A thin metal bellows seals the moving stem of a vacuum bottle. Just below it an arc burns between the contacts, and hot metal must be kept off its folds. Heights are in mm from the upper face of the stem's head.

- The head is 36 in diameter. A 29.9 step above it centres this part, and the bellows stands on top.
- The bellows is 41 outside, 30 in bore and 0.12 thick. It is 57 long when open and 65 when closed.
- The contact below is 42 in diameter, with its face at −9.
- A larger cup surrounds everything, with 58.2 inside.
- Stem, bellows and that cup share one potential.
- The part rides with the stem, 8 each way, for 200,000 operations, and must rub on neither folds nor cup.
- The whole bottle is brazed in one vacuum cycle.
- Yearly need: 1,200, three for each contactor.

A splash of molten metal could burn through a wall of 0.12 mm and let air into the bottle. The bellows therefore stands in a cup, whose floor faces the arc and whose side covers the first 22 mm of folds, those nearest the contacts.

The cup is 48 mm outside, so it overhangs the 42 mm contact by 3 mm all round. Inside, 46.2 mm leaves 2.6 mm to the folds, and outside 5.1 mm remain to the larger cup; nothing rubs as it travels.

It is spun from 0.91 mm stainless sheet, 304L, which withstands more heat than copper before it melts and brazes to the stem and bellows in the same furnace cycle. The 30 mm hole sits on the stem's step with 0.05 mm a side for the braze.

The rim is simply trimmed. All the metal round it has the same potential, so a plain edge raises no field.

The model, in CadQuery:

```python
"""Bellows shield."""

import cadquery as cq

BELLOWS_SHIELD_D = 48
BELLOWS_SHIELD_H = 23
SHIELD_T = 0.91
SHIELD_R = 2
BELLOWS_BORE = 30

outer = BELLOWS_SHIELD_D / 2
inner = outer - SHIELD_T
bend = SHIELD_R + SHIELD_T

cup = (
    cq.Workplane("XZ")
    .moveTo(BELLOWS_BORE / 2, 0)
    .lineTo(outer - bend, 0)
    .tangentArcPoint((outer, bend), relative=False)
    .lineTo(outer, BELLOWS_SHIELD_H)
    .lineTo(inner, BELLOWS_SHIELD_H)
    .lineTo(inner, bend)
    .tangentArcPoint((inner - SHIELD_R, SHIELD_T), relative=False)
    .lineTo(BELLOWS_BORE / 2, SHIELD_T)
    .close()
    .revolve(360, (0, 0, 0), (0, 1, 0))
)

result = cup
```
